A pair of these grips the front eye of each lift actuator and passes its push to a cross tube, 25 mm in diameter, that turns both sides of the mower's lift together.

With the actuator's 10 mm pin as datum, the tube's centre is 35.5 mm away. The eye is 20 mm wide and the pair stands 22 mm apart. The actuator pushes with 1,500 N at most, at changing angles, so count on 750 N square to the line from pin to tube. With the actuator fully shut, its 36 mm housing comes within 34 mm of the pin, and the tube then stands 61° off the actuator's axis. Don't touch the housing. The place is exposed to wet clippings. Make 2,000 a year.

The load is small and the room is tight, so this is a flat link: 5 mm S235, laser-cut and welded to the tube. Its outline is a 13 mm radius round the pin and a 19 mm radius round the tube, joined by straight tangents.

The larger end is set by the housing. With the actuator fully shut and seen from the side, the housing's corner lies about 21.5 mm from the tube's centre, so 19 mm leaves 2.5 mm. The housing is round and the cheeks stand beside its middle, so the real gap is larger. The 19 mm also leaves 6.3 mm of metal round the 25.3 mm hole, enough to weld to.

Square to the link, 750 N bends it most beside the tube, where it is about 34 mm wide: 750 × 23 / 963 = 18 MPa. The pin's hole is 10.3 mm, for assembly by hand, with 7.8 mm round it. The tube's hole has 0.3 mm of play, so that the cheeks slide along to their places before welding. Bare S235 would rust in wet clippings, so tube and cheeks are powder coated together after welding; a coat of 0.1 mm still leaves the pin a hole of 10.1 mm.

The part in CadQuery (millimetres):

```python
"""Fork cheek, seen from the left with the deck up. The origin is the lift's pivot, 100 mm from the actuator's pin; z = 0 is the middle of the thickness."""

import math
import cadquery as cq

LEVER_ANGLE = 104
PUSH_R = 100
TUBE_R = 135
TUBE_D = 25
TUBE_LEAD = 3  # about the pivot, the cross tube stands so many degrees ahead of the pin, so that the forks clear the shut actuators
FORK_T = 5
PIN_END_R = 13
TUBE_END_R = 19


def polar(r, angle, center=(0, 0)):
    return center[0] + r * math.cos(math.radians(angle)), center[1] + r * math.sin(math.radians(angle))


PUSH_PIN = polar(PUSH_R, LEVER_ANGLE)
TUBE_AT = polar(TUBE_R, LEVER_ANGLE + TUBE_LEAD)

# direction from the pin to the tube, and the angle from it to the radii where the straight sides touch the round ends
heading = math.degrees(math.atan2(TUBE_AT[1] - PUSH_PIN[1], TUBE_AT[0] - PUSH_PIN[0]))
spread = math.degrees(math.acos((PIN_END_R - TUBE_END_R) / math.dist(PUSH_PIN, TUBE_AT)))

result = (
    cq.Workplane("XY")
    .moveTo(*polar(PIN_END_R, heading + spread, PUSH_PIN))
    .threePointArc(polar(PIN_END_R, heading + 180, PUSH_PIN), polar(PIN_END_R, heading - spread, PUSH_PIN))
    .lineTo(*polar(TUBE_END_R, heading - spread, TUBE_AT))
    .threePointArc(polar(TUBE_END_R, heading, TUBE_AT), polar(TUBE_END_R, heading + spread, TUBE_AT))
    .close()
    .moveTo(*PUSH_PIN)
    .circle(10.3 / 2)
    .moveTo(*TUBE_AT)
    .circle((TUBE_D + 0.3) / 2)
    .extrude(FORK_T / 2, both=True)
)
```
